Under the lid of a 230 V tap-off box sits a part with three duties: a handhold, the carrier of the isolating links, and the bar that stops the box's clamps from opening while the lid is shut. 4,000 a year. Heights count from the box floor; x runs along the box.

The lid's underside is at 95 mm. It has an opening 30 x 92 mm centred at x = 34, and two M4 studs at x = 18, 58 mm either side of centre. The links are copper, 2 mm thick, 41 long and 30 high, centred at x = 17.5 and 34.5 mm either side. Each has two 4 mm holes, 5 mm below its top. Their lower edges must sit at 41 mm, and they enter slotted housings whose tops are at 59 mm.

The clamp tails stand at x = 25 to 39, with inner faces 98 mm apart, and reach up to 90 mm. A hand may push on them. Fingers come close to live links.

Live metal and a hand share this part, so it is flame-retardant glass-filled PBT moulded round the two links. No screw then leads from the live side to the outside. The plastic fills the links' holes and locks them in, and a post 5.2 mm thick supports each down to 61 mm, 2 mm short of the slotted housing.

The body is a tub 57.5 x 97.6 mm and 23 mm deep. Its width leaves only about 0.3 mm to each clamp tail near the top, so a pushed tail meets the block at once. The finger recess is 20.5 mm deep, and 3.5 mm of solid plastic separates its floor from the links.

A second recess, hidden under the lid, cores out the rest of the tub and keeps the walls near 2.5 mm. The rib between the two braces the long sides. A flange, 60.5 x 132 mm, lies against the lid for sealant and takes the studs. Everything draws in one direction.

The model, in build123d:

```python
"""Grip block. The finger recess. Underneath it carries the isolator's links and bars the clamps."""

from build123d import *

DRAFT = 0.6
SIDES = (-1, 1)
SHEET = 1
PITCH = 23
POLES = [(n - 1.5) * PITCH for n in range(5)]  # L1, L2, L3, N, PE
LIVE = POLES[:4]
JAW_X = 3
LID_Z = 96
CEILING = LID_Z - SHEET
GRIP_X, GRIP_L, GRIP_W, GRIP_Z = 34, 30, 92, 72
FED = (LIVE[0], LIVE[3])  # L1 and N; a box for L2 or L3 has its contacts in that cell
GRIP_STUDS = [(18, 58 * s) for s in SIDES]
LOAD_X = 32
LEAF_W = 12
KNIFE_T, KNIFE_Z, KNIFE_H, KNIFE_X, KNIFE_L = 2, 41, 30, (JAW_X + LOAD_X) / 2, LOAD_X - JAW_X + LEAF_W
TUB_X = (KNIFE_X - KNIFE_L / 2 - 3, GRIP_X + GRIP_L / 2 + 2.5)


def pad(length, width, z0, z1, at=((0, 0),), r=0, mode=Mode.ADD, taper=DRAFT):
    """A moulded block or pocket that narrows from z0 to z1; round if it has no width."""
    foot = Plane((0, 0, z0), (1, 0, 0), (0, 0, z1 - z0))
    with BuildPart() as block:
        with BuildSketch(foot):
            if not width:
                Circle(length / 2)
            elif r:
                RectangleRounded(length, width, r)
            else:
                Rectangle(length, width)
        extrude(amount=abs(z1 - z0))
        if taper:
            draft(block.faces().filter_by(Axis.Z, reverse=True), foot, taper)
    with Locations(*at):
        add(block.part, mode=mode)


def cut(length, width, z0, z1, at=((0, 0),), r=0, taper=0):
    """A hole or window from z0 to z1."""
    pad(length, width, z0, z1, at, r, Mode.SUBTRACT, taper)


def blend(part, *heights, r=0.8):
    """Rounds a moulding's inside corners at these heights."""
    level = [edge for z in heights for edge in part.edges().filter_by(Plane.XY).filter_by_position(Axis.Z, z - 0.01, z + 0.01)]
    fillet([edge for edge in level if edge.is_interior], r)


def make_isolator_link():
    with BuildPart() as part:
        with BuildSketch(Plane.XZ):
            with Locations((KNIFE_X, KNIFE_Z + KNIFE_H / 2)):
                RectangleRounded(KNIFE_L, KNIFE_H, 1.5)
            with Locations(*[(KNIFE_X + KNIFE_L / 3 * s, KNIFE_Z + KNIFE_H - 5) for s in SIDES]):
                Circle(2, mode=Mode.SUBTRACT)  # keys into the grip block
        extrude(amount=KNIFE_T / 2, both=True)
    return part.part


front, rear = TUB_X
middle, hollow = [((front + rear) / 2, 0)], rear - front - GRIP_L - 7.5
with BuildPart() as part:
    pad(rear - front + 3, GRIP_W + 40, CEILING, CEILING - 2.5, middle, r=4)
    pad(rear - front, GRIP_W + 5.6, CEILING, GRIP_Z, middle, r=3)
    pad(KNIFE_L + 4, KNIFE_T + 3.2, GRIP_Z, GRIP_Z - 11, [(KNIFE_X, y) for y in FED], r=1)
    cut(GRIP_L, GRIP_W, CEILING, GRIP_Z + 2.5, [(GRIP_X, 0)], r=2, taper=DRAFT)
    cut(hollow, GRIP_W, CEILING, GRIP_Z + 2.5, [(front + 2.5 + hollow / 2, 0)], r=2, taper=DRAFT)
    blend(part, GRIP_Z, GRIP_Z + 2.5, CEILING - 2.5)
    cut(4.5, 0, CEILING - 2.5, CEILING, GRIP_STUDS)
    with Locations(*[(0, y) for y in FED]):
        add(make_isolator_link(), mode=Mode.SUBTRACT)

result = part.part
```
